A servo moves the left aileron of a drone. It must come out through the wing's underside together with the lid that carries it. Datum: window centre on the outer skin; x outboard, y aft, z into the wing.

- Window 88 x 84, corner radius 5. Behind it a frame seats the lid at z 1.7, with screw bosses for 2.9 mm screws at x ±38, y ±36 and an opening of 78 x 72.
- Servo case 40 x 20 lies on its side, y -20 to 20, centred at z 12. Its output faces inboard on the axis y 10, z 12. The outboard faces of its lugs are at x -21.3; their holes are at y ±24, z 7 and 17.
- The arm, 8 wide and 3 thick, spans x -36.8 to -33.8, reaches 26 from the axis and passes out of the wing. Its hub is 12 across, and the pushrod's pin sits 22 from the axis, with the rod's middle at x -39.4. In mid-travel its tip leans 6 degrees forward of the lid's normal; it works over ±20 degrees from there.
- Foam leaves 22.1 of height at y 20, 21.6 at y 29 and more further forward.
- Stall torque 2.5 N m.
- 24 needed yearly.

Lid, servo posts and arm slot belong in one piece, because their places relative to each other set the linkage. Sintered PA12 gives that without a mould, which 24 a year would not repay.

The plate is 86.8 x 82.8 and 1.5 thick. That leaves 0.6 all round in the window and sets the lid 0.2 below the skin.

Two posts, 11 x 8.7 in plan, stand 0.3 clear of the case's ends. The lugs screw to their inboard faces, in 2.3 pilot holes that run through the post. At stall the lugs, 48 apart, press with 2.5 / 0.048 = 52 N each along z. The pushrod's 2.5 / 0.022 = 114 N adds 57 N each along y. It pulls 18.1 inboard of the posts' faces, which adds 114 x 18.1 / 48 = 43 N each along x and makes 88 N a post. The posts bear that easily: the 57 N, 10.3 above the plate, bend a post's foot with 4 MPa; the 43 N at the same height and the 52 N, 5.5 off the post's middle, bend it the other way with 4 more. With the direct pull that is 9 MPa in one corner, and sintered PA12 breaks at some 45.

The arm passes through a fan-shaped slot 5 wide, with 1 on each side. A block 5.5 high thickens each end of it. The slot's ends stop the arm at 22 degrees, 2 beyond its travel, so a hand that pushes the aileron meets a block.

CAD program (build123d, mm):

```python
"""Port servo cover. z = 0 is the lid's outer face, 0.2 into the wing from the brief's datum; x and y are the brief's."""

import math
from bisect import bisect
from collections import namedtuple
from functools import cache
from build123d import *

SPAN = 4500
LOW, MID = Align.MIN, Align.CENTER
ADD = Mode.ADD
CUT = Mode.SUBTRACT
PORT = (1, 0, 0)
UP = (0, 0, 1)
SIDES = (1, -1)
PITCH = {3: 0.5, 4: 0.7, 5: 0.8, 6: 1.0, 8: 1.25, 12: 0.75}
PILOT = 2.3  # for ST2.9 screws in PA12
Bore = namedtuple("Bore", "at along d depth tap through", defaults=(False, True))


def block(xs, ys, zs, mode=ADD):
    """A box between limits."""
    with Locations((min(xs), min(ys), min(zs))):
        Box(abs(xs[1] - xs[0]), abs(ys[1] - ys[0]), abs(zs[1] - zs[0]), align=LOW, mode=mode)


def boss(d, at, along, length, mode=ADD):
    """A cylinder that starts at a point."""
    with Locations(Plane(at, z_dir=along)):
        Cylinder(d / 2, length, align=(MID, MID, LOW), mode=mode)


def drilled_depth(hole):
    return hole.depth + 3 * PITCH[hole.d] * (hole.tap and not hole.through)


def drill(holes):
    """Plain and tapped holes; a blind thread is drilled three pitches deeper."""
    for hole in holes:
        boss(hole.d, hole.at, hole.along, hole.depth, CUT)
        if hole.tap and not hole.through:
            boss(hole.d - PITCH[hole.d], hole.at, hole.along, drilled_depth(hole), CUT)


def corners(x, y):
    return [(i * x, j * y) for i in SIDES for j in SIDES]


def circles(d, points, mode=CUT):
    with Locations(*points):
        Circle(d / 2, mode=mode)


def through(rows, keys, key):
    """The row at key, on curves that pass through the given rows and never overshoot them."""
    k = min(max(bisect(keys, key) - 1, 0), len(keys) - 2)

    def rate(j):
        return [(b - a) / (keys[j + 1] - keys[j]) for a, b in zip(rows[j], rows[j + 1])]

    def slope(j):
        return [2 * p * q / (p + q) if p * q > 0 else 0 for p, q in zip(rate(max(j - 1, 0)), rate(min(j, len(keys) - 2)))]

    h = keys[k + 1] - keys[k]
    t = (key - keys[k]) / h
    return [(1 + 2 * t) * (1 - t) ** 2 * a + t * (1 - t) ** 2 * h * p + t * t * (3 - 2 * t) * b + t * t * (t - 1) * h * q
            for a, b, p, q in zip(rows[k], rows[k + 1], slope(k), slope(k + 1))]


Foil = namedtuple("Foil", "plan camber wall blunt", defaults=(0,))  # blunt: added to the thickness of the trailing edge
WING = Foil([(0, -135, 201), (1070, -135, 201), (1250, -134, 191), (1450, -131, 177), (1650, -124, 162), (1830, -113, 148), (1980, -97, 133),
             (2090, -73, 117), (2150, -50, 102), (2200, -16, 86), (2235, 20, 72), (SPAN / 2, 44, 62)], 0.02, 1.4)  # NACA 2412
THICKNESS = 0.12


@cache
def edges_at(x, *plan):
    return through(plan, [row[0] for row in plan], x)[1:]


def foil_point(foil, x, side, s, depth=0.0):
    """y and z, depth under the upper (side 1) or lower (-1) surface; s squared is the share of the chord."""
    le, te = edges_at(x, *foil.plan)

    def skin(t):
        u = t * t
        half = 5 * THICKNESS * (0.2969 * t - 0.126 * u - 0.3516 * u ** 2 + 0.2843 * u ** 3 - 0.1015 * u ** 4)
        line = foil.camber * ((0.8 * u - u * u) / 0.16 if u < 0.4 else (0.2 + 0.8 * u - u * u) / 0.36)
        return Vector(le + (te - le) * u, (te - le) * (line + side * half) + side * foil.blunt / 2 * u ** 5)

    way = (skin(s + 1e-5) - skin(s - 1e-5)).normalized()
    point = skin(s) + Vector(way.Y, -way.X) * (side * depth)
    return point.X, point.Y


def share(foil, x, y):
    le, te = edges_at(x, *foil.plan)
    return math.sqrt((y - le) / (te - le))


def foil_z(foil, x, y, side, depth=0.0):
    return foil_point(foil, x, side, share(foil, x, y))[1] - side * depth * 1.01


AILERON_X, AILERON_Y, AILERON_Z, AILERON_SWEEP, AILERON_DROOP = 1153, 114, 4.4, 2.7, 3
AILERON_LINE = Pos(AILERON_X, AILERON_Y, AILERON_Z) * Rot(0, 0, -AILERON_SWEEP) * Rot(0, 0.11, 0)
AILERON_HINGE = AILERON_LINE * Rot(-AILERON_DROOP, 0, 0)
AILERON_RANGE = 20
CRANK = 22
ROD_EYE_W = 5
BAY_WINDOW = (88, 84)
BAY_SCREWS = corners(38, 36)
COVER_T = 1.5
COVER_SUNK = 0.2
SERVO_BAY_AT = (42, -74)  # from the aileron's root


def bay_plane(under):
    """A bay's seat: the chord of the lower skin across its window. under places the bay in plan."""
    def skin(x, y):
        point = (under * Pos(x, y)).position
        return Vector(point.X, point.Y, foil_z(WING, point.X, point.Y, -1))

    front, back = skin(0, -BAY_WINDOW[1] / 2), skin(0, BAY_WINDOW[1] / 2)
    along = (under * Pos(1, 0)).position - under.position
    return Location(Plane((front + back) / 2, x_dir=along, z_dir=along.cross(back - front)))


SERVO_BAY = bay_plane(AILERON_LINE * Pos(*SERVO_BAY_AT))


def cover_outline():
    with BuildSketch() as outline:
        RectangleRounded(BAY_WINDOW[0] - 1.2, BAY_WINDOW[1] - 1.2, 4.4)
        circles(3.2, BAY_SCREWS)
    return outline.sketch


SERVO_YS = (-30, 10)
SERVO_W = 20
SERVO_LUG_ZS = (-10, -7.5)
SERVO_HOLES = [(x, y) for x in (-5, 5) for y in (-34, 14)]
ARM_T, ARM_W, ARM_STOP = 3, 8, AILERON_RANGE + 2
ARM_FACE = ROD_EYE_W + 0.2  # from the horn, along the hinge
ARM_LIFT = 2.5  # above the case
SERVO_IN_BAY = (ARM_FACE + ARM_T + ARM_LIFT - SERVO_BAY_AT[0], 10, COVER_SUNK + COVER_T + SERVO_W / 2 + 0.3)


@cache
def make_port_servo_cover():
    x, y, z = SERVO_IN_BAY
    with BuildPart() as part:
        extrude(cover_outline(), amount=COVER_T, dir=UP)
        post = x - SERVO_LUG_ZS[0]
        for ys in ((SERVO_YS[0] - 9, SERVO_YS[0] - 0.3), (SERVO_YS[1] + 0.3, SERVO_YS[1] + 9)):
            block((post, post + 11), (y + ys[0], y + ys[1]), (COVER_T, z - COVER_SUNK + 9))
        drill([Bore((post, y + b, z - COVER_SUNK + a), PORT, PILOT, 11) for a, b in SERVO_HOLES])
        arm = ARM_FACE - SERVO_BAY_AT[0]
        block((arm - 1, arm + ARM_T + 1), (y - 17, y + 17), (0, 5.5))
        lean = (SERVO_BAY.inverse() * AILERON_HINGE).orientation.X
        with BuildSketch(Plane.YZ.offset(arm - 1)):  # the slot's ends stop the arm when a hand moves the aileron
            with Locations(*[Pos(y, z - COVER_SUNK) * Rot(0, 0, lean + k * ARM_STOP) for k in (-1, 0, 1)]):
                Rectangle(ARM_W, 2 * CRANK)
        extrude(amount=ARM_T + 2, mode=CUT)
    return part.part


result = make_port_servo_cover()
```
